- Carries a swivelling front wheel of a mower and rocks to set the cutting height; 1,600 a year.
- Datum: the arm's pivot, with "ahead" along the line from the linkage bar through the pivot.
- Pivot: a cross tube 35 mm outside, 71 mm long, welded in, between walls 72 mm apart.
- Linkage: two lever plates, 6 mm thick and 38 mm high, with outer faces 44 mm apart. They run from 200 to 380 mm behind the pivot to a bar at 360 mm; only they may come within 60 mm of it.
- Wheel head: an upright tube 45 mm outside, 75 mm long, its middle 568 mm ahead and 108 mm up, its top leaning 1° forward.
- Tyre: radius 203 mm, axle 478 mm ahead and 183 mm down.
- Load: 2,400 N upward at the axle, 498 mm from the pivot horizontally.
- Mud and rain.

A straight arm would pass only 158 mm above the axle, inside the tyre's 203 mm radius. So the tube is bent up by 30° and back by 31°, which lifts its outer length clear over the wheel.

The bending moment at the pivot is 2,400 × 0.498 = 1,195 Nm. Square tube of 50 x 50 x 3 mm in S355, with the 35 mm hole taken out of its side walls, has about 6,900 mm³ there: 172 MPa, half of yield.

The 3 mm wall leaves 44 mm inside, so the lever plates lie against the inner faces. The tail ends 260 mm behind the pivot and overlaps them by 60 mm. They are welded at the tube's end and through a 14 mm hole in each side.

Both bends have a 150 mm radius, for one bender setting. The outer end is coped to the head tube for a close weld.

The part in CadQuery (millimetres):

```python
"""Caster arm."""

import math

import cadquery as cq

TUBE, TUBE_WALL, TUBE_R, ARM_BEND = 50, 3, 6, 150
ARM_TAIL = 260
CASTER_ARM = [(125, 0), (225, 30), (248, -1)]
PIVOT_TUBE = (35, 28.5, 71)
HEAD_D = 45
LEVER_ROOT = 200
PLUG_WELD = 14


def holes(d, spots, plane="XY"):
    """Cutters for holes square to a plane, through the whole tube."""
    return cq.Workplane(plane).pushPoints(spots).circle(d / 2).extrude(TUBE, both=True)


def corners(legs):
    """Corners of an arm's middle line; its pivot is the origin."""
    points = [cq.Vector(-ARM_TAIL, 0, 0), cq.Vector(0, 0, 0)]
    for length, slope in legs:
        a = math.radians(slope)
        points.append(points[-1] + cq.Vector(length * math.cos(a), length * math.sin(a), 0))
    return [points[0], *points[2:]]


def arm_end(legs):
    """The frame at an arm's outer end: z square to the last leg."""
    a = math.radians(legs[-1][1])
    return cq.Plane(corners(legs)[-1], xDir=(0, 0, -1), normal=(-math.sin(a), math.cos(a), 0))


def swept_bar(size, radius, path):
    """A square bar with rounded corners along an arm's middle line."""
    section = cq.Sketch().rect(size, size).vertices().fillet(radius).reset()
    return cq.Workplane("YZ", origin=(-ARM_TAIL, 0, 0)).placeSketch(section).sweep(path)


def make_arm(legs):
    path = cq.Wire.makePolygon(corners(legs)).fillet(ARM_BEND)
    outside = swept_bar(TUBE, TUBE_R, path)
    inside = swept_bar(TUBE - 2 * TUBE_WALL, TUBE_R - TUBE_WALL, path)
    return outside.cut(inside).cut(holes(PIVOT_TUBE[0], [(0, 0)]))


result = (
    make_arm(CASTER_ARM)
    .cut(holes(HEAD_D, [(0, 0)], arm_end(CASTER_ARM)))  # coped to the head tube
    .cut(holes(PLUG_WELD, [(-LEVER_ROOT - PLUG_WELD, 0)]))  # for welding the levers inside
)
```
